Each of the four lines that deform a soft rolling wheel pulls on the wheel's band through this part, which must bring the pull to the band's middle plane and share it between two M2 screws, 29 mm either side of that plane, under 5 mm washers. The line arrives by a loop of 1 mm wire, 4.4 mm wide inside, which has to be hooked on by hand and must stay in the middle plane when the line goes slack and taut again. The pull is toward the wheel's centre, 4 N in use and 24 N with a stalled winch; there is 25 mm of room inward from the band, and the yearly need is 20.

A straight wire across 58 mm would carry the pull in bending: even with clamped ends, 24 × 58 / 8 = 174 N·mm, or about 1,030 MPa in 1.2 mm wire. A shallow vee toward the wheel's centre works mostly in tension. Each leg then carries 12 / sin 14° = 50 N, and its 1.6 mm offset at the notch adds about 470 MPa of bending. Spring-hard 301 wire bears that, provided that the band keeps the screws from drawing together, which is to be tested.

The vee's 12° slope is less than the friction angle of dry wire, about 24°, so it cannot centre the loop alone. A notch 2.5 mm deep with 60° sides, in the middle, keeps the loop in place as long as a slack line lets it back out by less than that depth. With more slack the loop can leave the notch and, when the line tightens, stick on the slope, off the middle plane. A squeezed band slackens its lines by more than that, whatever the winches do, so the part as drawn does not surely keep the loop in the middle plane, as it must. The vee's slope must be raised from 12° to 30°, so that a tightening line slides the loop back into the notch. The vee then reaches 18 mm inward from the band, within the 25 mm of room, each leg carries 12 / sin 28° = 26 N, and the lines are tied 8 mm shorter. Until that is done, a loop that has left the notch is set back by hand before its line is hauled in.

The ends are bent into eyes of 2.2 mm bore that fit the M2 screws, with 2.4 mm tails. The washers cover the eyes' 4.6 mm outside. Everything is bent from one length of wire, without welding.

The model, in CadQuery:

```python
"""Anchor bail. A shallow vee along x, with a notch in its middle and an eye at each end for the anchor screws."""

import math
import cadquery as cq

SHELL_W = 70
ANCHOR_Y = SHELL_W / 2 - 6
BAIL_D = 1.2
BAIL_EYE_R, BAIL_TAIL, BAIL_FOOT = 1.7, 2.4, 3
BAIL_BEND_R, BAIL_A = 2, 12  # radius of the bends, and slope of the vee
NOTCH_A, NOTCH_SIDE = 60, 0.6  # the notch that holds the line's loop in the middle plane: 2.5 deep, and far steeper than dry wire's 24 degrees of friction
BAIL_HALF = math.sqrt(ANCHOR_Y**2 - BAIL_EYE_R**2)
NOTCH_SIN, NOTCH_COS = math.sin(math.radians(NOTCH_A)), math.cos(math.radians(NOTCH_A))
BAIL_SLANT = (BAIL_HALF - BAIL_FOOT - 2 * BAIL_BEND_R * NOTCH_SIN - NOTCH_SIDE * NOTCH_COS) / math.cos(math.radians(BAIL_A))
BAIL_RUNS = [(BAIL_FOOT, BAIL_A), (BAIL_SLANT, NOTCH_A - BAIL_A), (NOTCH_SIDE, -2 * NOTCH_A), (NOTCH_SIDE, NOTCH_A - BAIL_A), (BAIL_SLANT, BAIL_A)]  # straight, then bend

path = (
    cq.Workplane("XY")
    .moveTo(BAIL_TAIL - BAIL_HALF, 2 * BAIL_EYE_R)
    .lineTo(-BAIL_HALF, 2 * BAIL_EYE_R)
    .threePointArc((-BAIL_HALF - BAIL_EYE_R, BAIL_EYE_R), (-BAIL_HALF, 0))
    .copyWorkplane(cq.Workplane("XZ"))
    .moveTo(-BAIL_HALF, 0)
)
heading = 0
for length, angle in BAIL_RUNS:
    chord = 2 * BAIL_BEND_R * math.sin(math.radians(abs(angle) / 2))
    chord_a = math.radians(heading + angle / 2)
    path = path.polarLine(length, heading).tangentArcPoint((chord * math.cos(chord_a), chord * math.sin(chord_a)))
    heading += angle
path = (
    path.lineTo(BAIL_HALF, 0)
    .copyWorkplane(cq.Workplane("XY"))
    .moveTo(BAIL_HALF, 0)
    .threePointArc((BAIL_HALF + BAIL_EYE_R, -BAIL_EYE_R), (BAIL_HALF, -2 * BAIL_EYE_R))
    .line(-BAIL_TAIL, 0)
)

result = (
    cq.Workplane("ZY", origin=(BAIL_TAIL - BAIL_HALF, 2 * BAIL_EYE_R, 0))
    .circle(BAIL_D / 2)
    .sweep(path)
)
```
